- Turns with a small folding display and lets friction hold it at any angle.
- Datum: middle of the shaft, on its axis.
- Display: two plastic half shells close round it over ±22.7 and must not slip on it. The room inside them is 9 across.
- Two fixed steel brackets, 1.5 thick with 4.1 holes, have their inner faces at ±23.3. The shaft needs a shoulder against each.
- Outside each bracket, in order: a friction washer 1 thick, which must turn with the shaft (4.15 bore with a flat 1.6 from the centre); three disc springs, 1.1 in all; an M4 lock nut 5 high.
- The springs pull each end with 118 N. The whole hinge resists with up to 0.3 N m.
- 1,500 a year.

Both shells have to grip it without pins, so I start from hexagon bar, 7 mm across flats and 8.1 over the corners, which fits the 9 mm room. The bar's own flats carry the torque. Brass C360 turns and threads cleanly.

The hexagon stays full size to ±23.3, where its end faces are the shoulders for the brackets. Beyond, the ends are 4 mm with M4 threads. Washer, springs and nut end at 31.9, so the shaft runs to 33, with 0.5 chamfers to start the nut.

A flat 1.5 mm from the axis is milled on each end, from 24.6 outward. It starts 0.2 inside the washer's inner face, so the washer seats fully and turns with the shaft, and the nut feels no rubbing that could loosen it.

118 N on the M4 core's 7.7 mm² is only about 15 MPa.

CAD program (CadQuery, mm):

```python
"""Hinge shaft."""

from math import cos, radians
import cadquery as cq

HEX_AF = 7
EAR_X = 23.3
SHAFT_HALF = 33
FLAT_X = 24.6
FLAT = 1.5

# Brass hexagon that the two shells grip; M4 and a flat at both ends
shaft = cq.Workplane("XY").circle(4 / 2).extrude(SHAFT_HALF, both=True)
shaft = shaft.edges("%CIRCLE").chamfer(0.5)
grip = cq.Workplane("XY").polygon(6, HEX_AF / cos(radians(30))).extrude(EAR_X, both=True)
flat = (
    cq.Workplane("XY", origin=(FLAT, 0, FLAT_X))
    .box(1, 4, SHAFT_HALF - FLAT_X, centered=(False, True, False))
)

result = shaft.union(grip).cut(flat).cut(flat.mirror("XY"))
```
